Outdoor air enters a fireplace through six slots in its steel floor, each 108 x 12 mm, in a row at 120 mm pitch, centred 12 mm behind the inner face of the front wall. A cover is needed that lets this air out towards the glass door but keeps coals and ash out of the slots; nothing thicker than 4 mm may pass. The front wall's lower bar rises 18 mm above the steel floor, and above it is the open doorway. The hearth slab begins 42 mm behind the wall's inner face and stands 57 mm high. The side linings close the ends of this gap: they stand 787 mm apart near the wall and 758 mm apart at the hearth. The air ports upstream have 5,760 mm², which the cover shouldn't throttle. It sits beside the fire, must come out by hand when ash is cleared, and is made 600 times a year.

Loose coals fall from above and behind, so the guard is an upturned tray with a closed roof and back; air leaves through its front, apart from 3 mm gaps at the corners. At 740 x 40 mm it covers the whole row of slots, which is 708 mm long, and drops into the 42 mm gap before the hearth. It is 46 mm high, 11 below the hearth's edge. Between the side linings each end has 9 mm to spare at the back and over 20 mm at the front, where a fingertip fits. Nothing fastens it, so it lifts out, held by its ends.

The front has 18 slits of 108 x 3 mm in three rows. Together they give 5,800 mm², as much as the ports upstream. The lowest slit starts 21.5 mm above the floor, clear of the wall's 18 mm bar.

It is 1.5 mm S235, laser-cut, folded and painted black. With four sides turned up on so narrow a tray, the last fold needs a gooseneck punch, and the 40 mm width leaves room for one.

The model, in FreeCAD:

```python
"""Ember guard, drawn upside down: its roof lies on z = 0, centred on the origin, and its slitted front faces +Y."""

import math

import FreeCAD as App
import Part
from FreeCAD import Vector

GUARD, GUARD_T, GUARD_SLOT, AIR_SLOT, AIR_PITCH = (740, 40, 46), 1.5, 3, (108, 12), 120


def fold(out, length, deep, t):
    """A folded strip that runs along the wall at x = out: t thick, inside radius t."""
    y = -length / 2
    bend = Vector(out - 2 * t, y, 2 * t)
    diagonal = Vector(math.sqrt(0.5), 0, -math.sqrt(0.5))
    a = Vector(out - 3 * t, y, 0)
    b = Vector(out - 2 * t, y, 0)
    c = Vector(out, y, 2 * t)
    d = Vector(out, y, deep)
    e = Vector(out - t, y, deep)
    f = Vector(out - t, y, 2 * t)
    g = Vector(out - 2 * t, y, t)
    h = Vector(out - 3 * t, y, t)
    profile = Part.Wire([
        Part.makeLine(a, b),
        Part.Arc(b, bend + diagonal * (2 * t), c).toShape(),
        Part.makeLine(c, d),
        Part.makeLine(d, e),
        Part.makeLine(e, f),
        Part.Arc(f, bend + diagonal * t, g).toShape(),
        Part.makeLine(g, h),
        Part.makeLine(h, a),
    ])
    return Part.Face(profile).extrude(Vector(0, length, 0))


def tray(width, height, deep, t):
    """A plate on z = 0 with all four edges folded up."""
    pan = Part.makeBox(width - 4 * t, height - 4 * t, t, Vector(2 * t - width / 2, 2 * t - height / 2, 0))
    strips = []
    for turn, (across, span) in zip((0, 90, 180, 270), [(width, height), (height, width)] * 2):
        strip = fold(across / 2, span - 5 * t, deep, t)
        strips.append(strip.rotated(Vector(0, 0, 0), Vector(0, 0, 1), turn))
    return pan.multiFuse(strips).removeSplitter()


def air_slot(x, z):
    """A round-ended slot through the front wall, centred on x and z."""
    y = GUARD[1] / 2 - GUARD_T
    r = GUARD_SLOT / 2
    half = AIR_SLOT[0] / 2 - r
    a = Vector(x - half, y, z - r)
    b = Vector(x + half, y, z - r)
    c = Vector(x + half, y, z + r)
    d = Vector(x - half, y, z + r)
    outline = Part.Wire([
        Part.makeLine(a, b),
        Part.Arc(b, Vector(x + half + r, y, z), c).toShape(),
        Part.makeLine(c, d),
        Part.Arc(d, Vector(x - half - r, y, z), a).toShape(),
    ])
    return Part.Face(outline).extrude(Vector(0, GUARD_T, 0))


air_slots = [air_slot((i - 2.5) * AIR_PITCH, 16 + 7 * j) for i in range(6) for j in (-1, 0, 1)]

guard = tray(*GUARD, GUARD_T).cut(air_slots)

result = guard
Part.show(result)
```
